The wrist housing of a robot arm has an open belt room in its side. The cover closes it and carries the outer ends of two shafts. Origin: the larger arc's centre, on the rim's plane.

- Housing: ductile iron. Its rim is about 18 mm wide and follows two arcs joined by tangents: radius 132 at (0, 0) and 88 at (−205, 0).
- Shafts at both centres, each in a 15 × 32 × 9 mm ball bearing that lies just outside the rim's plane. They must line up with bearings inside.
- Each bearing takes up to 1.5 kN sideways.
- A belt tensioner is set with the cover on. Its clamp screw is at (−95, −60.3), and a 4 mm pin hole circles that at 12 mm.
- Hosed nightly; up to 40 K of warming.
- It rides at the arm's end, where weight costs payload.
- 40 a year.

The cover is also a bearing plate, so it must be stiff and well placed, yet light. I mill it from 6061 plate, 16 mm thick. It weighs about 3.6 kg, where steel would be over 10.

Two blind seats, 32 mm wide and 9 mm deep, hold the bearings at 5 MPa. A shallow relief behind each frees the inner ring, and 5.5 mm of metal keeps the water out.

Two 8 mm dowels, 395 mm apart, line it up. Aluminium outgrows iron by 395 × 11.9 × 10⁻⁶ = 0.005 mm a kelvin, or 0.2 mm over 40 K, so one dowel sits in a hole and the other in a slot that points at it, with 1 mm of float each way.

Eight M6 screws follow the rim, their heads sunk. A 32 mm port over the tensioner takes in both its screw and the circling pin hole, and is closed by a plug. The outer edge is rounded to 4 mm.

The part in CadQuery (millimetres):

```python
"""Wrist cover."""

import math
import cadquery as cq

CLEARANCE = 6.6
SPOT = 11
LEAD_IN = 0.6
PUSH_FIT = 0.02
DOWEL_FLOAT = 1  # each way, in the slot that takes a plate's second dowel

CROSS_X = -205
WRIST_CHEEK = [(CROSS_X, 0, 88), (0, 0, 132)]
WRIST_COVER_T = 16
BOLT_GRIP = 9
DOWEL_D = 8 + PUSH_FIT
DOWEL_DEPTH = 8 + 1
SEAT_D, SEAT_DEPTH = 32, 9
PULLEY_TEETH = 48
BELT_PITCH = 5
PULLEY_R, BELT_BACK = PULLEY_TEETH * BELT_PITCH / (2 * math.pi) - 0.57, 1.7
B6205 = (25, 52, 15)
IDLER_X = -95
IDLER_THROW = 5
IDLER_Z = PULLEY_R + BELT_BACK + B6205[1] / 2 - IDLER_THROW
IDLER_PORT_D = 32
WRIST_COVER_R = 4


def polar(x, r, angle):
    a = math.radians(angle)
    return x + r * math.cos(a), r * math.sin(a)


def bore(x, y, z, d, depth):
    """A machined round recess with a lead-in, going up from its mouth at z."""
    return (
        cq.Workplane("XZ")
        .polyline([(0, 0), (d / 2 + LEAD_IN, 0), (d / 2, LEAD_IN), (d / 2, depth), (0, depth)])
        .close()
        .revolve(360, (0, 0), (0, 1))
        .translate((x, y, z))
    )


WRIST_COVER_BOLTS = [
    polar(x, r - 10, a)
    for (x, _, r), angles in zip(WRIST_CHEEK, ((115, 180, 245), (-100, -50, 0, 50, 100)))
    for a in angles
]
hole, slot = [polar(x, r - 9, angle) for (x, _, r), angle in zip(WRIST_CHEEK, (148, -25))]

# The face that a band would span round the two circles
(x0, _, r0), (x1, _, r1) = WRIST_CHEEK
nx = (r0 - r1) / (x1 - x0)
ny = math.sqrt(1 - nx**2)
part = (
    cq.Workplane("XY")
    .moveTo(x0 + r0 * nx, -r0 * ny)
    .lineTo(x1 + r1 * nx, -r1 * ny)
    .threePointArc((x1 + r1, 0), (x1 + r1 * nx, r1 * ny))
    .lineTo(x0 + r0 * nx, r0 * ny)
    .threePointArc((x0 - r0, 0), (x0 + r0 * nx, -r0 * ny))
    .close()
    .extrude(WRIST_COVER_T)
    .faces(">Z")
    .edges()
    .fillet(WRIST_COVER_R)
)

# Bearing seats, each with a relief that keeps the inner ring clear
for x in (CROSS_X, 0):
    part = part.cut(bore(x, 0, 0, SEAT_D, SEAT_DEPTH))
    part = part.cut(bore(x, 0, SEAT_DEPTH, SEAT_D - 6, 1.5))

part = (
    part.copyWorkplane(cq.Workplane("XY", origin=(0, 0, WRIST_COVER_T)))
    .pushPoints(WRIST_COVER_BOLTS)
    .cboreHole(CLEARANCE, SPOT, WRIST_COVER_T - BOLT_GRIP)
)

# The first dowel places a plate. The second floats in a slot, and only keeps the plate from turning.
part = part.cut(bore(*hole, 0, DOWEL_D, DOWEL_DEPTH))
slot_angle = math.degrees(math.atan2(hole[1] - slot[1], hole[0] - slot[0]))
mouth_d = DOWEL_D + 2 * LEAD_IN
part = part.cut(
    cq.Workplane("XY")
    .pushPoints([slot])
    .slot2D(2 * DOWEL_FLOAT + DOWEL_D, DOWEL_D, slot_angle)
    .extrude(DOWEL_DEPTH)
)
part = part.cut(
    cq.Workplane("XY")
    .pushPoints([slot])
    .slot2D(2 * DOWEL_FLOAT + mouth_d, mouth_d, slot_angle)
    .extrude(LEAD_IN, taper=45)
)

# Idler port
part = part.cut(
    cq.Workplane("XY")
    .center(IDLER_X, -IDLER_Z)
    .circle(IDLER_PORT_D / 2)
    .extrude(WRIST_COVER_T)
)

result = part
```
